- Floor plate of an 18 kg home robot. Datum: plate centre, underside z = 0, angles from +X; mm.
- Three wheels, 100 across and 42 wide, centred at radius 142, z = −26, at −30°, 90°, 210°. Their brackets hang from M4 screws at radii 67 and 77, ±27 across. Each wheel pushes up with 88 N at radius 153.
- More M4 screws: posts (±73, ±65), (±73, ±75); battery strap (±52, 12), (±52, 32); dome (±139, 8), (±74, 103), (±52, −109); skirt, from below, radius 138 at 16°, 44°, 136°, 164°, radius 150 at 256°, 284°.
- Seven sensor boards on paired M3 standoffs: radius 160, ±12 across, at 30°, 62°, 118°, 150°, 243°, 270°, 297°.
- Cable grommets for 18 mm holes: (±52, −10), (±63, −92), (±100, 0), (±94, 50).
- Free radius 180. 2,000 a year.

Nearly everything here is a hole in one plane, so the part is a flat laser-cut disc with no bends. Thickness is the main choice. At 4 mm an M4 thread gets 5.7 turns in the plate itself, so none of the 36 screws needs a nut.

The same 4 mm covers strength. A wheel's 88 N acts 76 mm outside its outer bracket screws, which is 6.7 N m. Counting only 104 mm of plate width, with a section modulus of 277 mm³, that gives 24 MPa, far below what S355 carries.

At plate height a wheel is 2 × √(50² − 26²) = 85 mm long. The openings are 104 mm wide, 9 mm clear at each end, and start at radius 117, 4 mm inside the wheel's face. They run out through the rim, and the corners there are rounded to 5 mm.

A radius of 174 mm stays 6 mm inside the free radius. The standoffs are pressed into 4.2 mm holes. Threads follow the laser in a jig, and zinc plating protects the steel.

The model, in CadQuery:

```python
"""Chassis."""

import math
import cadquery as cq

M4 = 4
STANDOFF_HOLE = 4.2
SKIRT_WELLS = [(138, 16), (138, 44), (138, 136), (138, 164), (150, 256), (150, 284)]  # radius and angle
DOME_WELLS = [(s * x, y) for x, y in ((139, 8), (74, 103), (52, -109)) for s in (1, -1)]
WHEEL_ANGLES = (-30, 90, 210)
WHEEL_BAY = (117, 167, 54)  # the skirt's opening: from, to and half width; the plate's is 2 narrower on each side and runs out through the rim
BRACKET_HOLES = [(r, s * 27) for r in (67, 77) for s in (1, -1)]
CHASSIS_R = 174
CHASSIS_T = 4
POST_X = 60
POST_Y = 70
POST_SCREW = (13, 5)
BATTERY_Y = 22  # the middle of the battery and its strap
CLAMP_HOLES = [(s * 10, t * 52) for s in (1, -1) for t in (1, -1)]
OBSTACLE_HOLES = 24
OBSTACLE_R = 160
OBSTACLE_ANGLES = (30, 150, 243, 270, 297, 62, 118)
WHEEL_LEAD_HOLE = (52, -10)
FLOOR_LEAD_HOLES = [(s * x, y) for x, y in ((63, -92), (100, 0), (94, 50)) for s in (1, -1)]
GROMMET = (14, 18, 21, 1.5)  # bore, groove, lip and its thickness


def polar(r, angle):
    return (r * math.cos(math.radians(angle)), r * math.sin(math.radians(angle)))


def corners(size):
    return [(s * size[0] / 2, t * size[1] / 2) for s in (1, -1) for t in (1, -1)]


def spun(points, angle):
    c, s = polar(1, angle)
    return [(x * c - y * s, x * s + y * c) for x, y in points]


FOOT_SCREWS = [(x, y + s * POST_SCREW[1]) for x, y in corners((2 * (POST_X + POST_SCREW[0]), 2 * POST_Y)) for s in (1, -1)]
BRACKET_SCREWS = [p for angle in WHEEL_ANGLES for p in spun(BRACKET_HOLES, angle)]
SKIRT_SCREWS = [polar(r, angle) for r, angle in SKIRT_WELLS]
CLAMP_SCREWS = [(x, BATTERY_Y + y) for x, y in spun(CLAMP_HOLES, 90)]
OBSTACLE_STANDOFFS = [p for angle in OBSTACLE_ANGLES for p in spun([(OBSTACLE_R, s * OBSTACLE_HOLES / 2) for s in (1, -1)], angle)]
CABLE_HOLES = [(s * WHEEL_LEAD_HOLE[0], WHEEL_LEAD_HOLE[1]) for s in (1, -1)] + FLOOR_LEAD_HOLES

inner, _, half = WHEEL_BAY
bays = (
    cq.Workplane("XY")
    .polarArray(inner + 50, WHEEL_ANGLES[0], 360, len(WHEEL_ANGLES))
    .rect(100, 2 * half - 4)
    .extrude(CHASSIS_T)
    .edges("|Z")
    .fillet(6)
)
plate = cq.Workplane("XY").circle(CHASSIS_R).extrude(CHASSIS_T).cut(bays)

# the bays' corners at the rim
plate = (
    plate.edges("|Z")
    .filter(lambda e: math.hypot(e.Center().x, e.Center().y) > CHASSIS_R - 0.1 and abs(e.Center().y) > 1)
    .fillet(5)
)

chassis = (
    plate.faces(">Z")
    .workplane(origin=(0, 0, 0))
    .pushPoints(CABLE_HOLES)
    .hole(GROMMET[1])
    .pushPoints(FOOT_SCREWS + BRACKET_SCREWS + SKIRT_SCREWS + DOME_WELLS + CLAMP_SCREWS)
    .hole(M4)
    .pushPoints(OBSTACLE_STANDOFFS)
    .hole(STANDOFF_HOLE)
)

result = chassis
```
